On top of a scanner's column sits a drive head that must lift off in one piece. This part is the roof of the saddle between them. Datum: column axis, at the top of the two support bars; +y toward the antenna.

- Support bars: 120 mm long in x, at y = ±50 to ±65. The column tube, 92 mm square inside, ends 1.5 mm lower.
- Saddle sides: 10 mm steel, 121 mm apart, hanging below.
- Head foot: aluminium, 141 mm wide, y ±55. It has M8 threads 16 mm deep at (±35, ±35), 8 mm dowels at (±35, 0) and a 36 mm cable duct at (0, 15).
- The head and its arm weigh 67 kg and tip the joint by 120 N m fore and aft. The arm's drive tips it by up to 180 N m sideways.
- Yearly need: five.

The head's screws have to come from below, where the column is. Their heads, 13 mm across at ±35 mm, reach 41.5 mm from the axis and hang inside the tube's 46 mm half-width, so the saddle can drop straight on.

The plate is S235, 141 x 130 x 12 mm. The width covers both sides for welding, and the length ends flush with the support bars. The sideways moment governs: it pulls 180 / 0.07 = 2.6 kN on one pair of screws, 25.5 mm inside a saddle side. Across the section through the screw and dowel holes that bends the plate with 2,600 x 25.5 / 2,500 = 27 MPa.

It is laser cut, and faced and reamed only after the sides are welded on, so that the head stands square. Two 8 mm holes take the dowels, and a 36 mm hole continues the cable duct.

The model, in CadQuery:

```python
"""Saddle plate."""

import cadquery as cq


def corners(a, b, about=(0, 0)):
    return [(about[0] + i * a, about[1] + j * b) for i in (-1, 1) for j in (-1, 1)]


def both_sides(*points):
    return [(side * a, b) for a, b in points for side in (-1, 1)]


CLEAR = {2.5: 2.9, 3: 3.4, 4: 4.5, 5: 5.5, 6: 6.6, 8: 9, 10: 11, 12: 13.5}
COLUMN = (100, 100, 4, 6)
COLLAR = (120, 94, 15)
COLLAR_SHIM_T = 0.5  # the saddle drops on with this play a side, which a shim then fills
SADDLE_GAP = COLLAR[0] + 2 * COLLAR_SHIM_T
SADDLE_T, SADDLE_SIDE_T, SADDLE_L = 12, 10, COLUMN[0] + 2 * COLLAR[2]
SADDLE_SCREWS, SADDLE_DOWELS = corners(35, 35), both_sides((35, 0))
HOUSING_L = 110
DUCT_D = 36
DUCT_Z = 40


def make_saddle_plate():
    return (
        cq.Workplane("XY")
        .box(SADDLE_GAP + 2 * SADDLE_SIDE_T, SADDLE_L, SADDLE_T, centered=(True, True, False))
        .faces(">Z")
        .workplane(origin=(0, 0, SADDLE_T))
        .pushPoints([(0, HOUSING_L / 2 - DUCT_Z)])
        .hole(DUCT_D)
        .pushPoints(SADDLE_SCREWS)
        .hole(CLEAR[8])
        .pushPoints(SADDLE_DOWELS)
        .hole(8)
    )


result = make_saddle_plate()
```
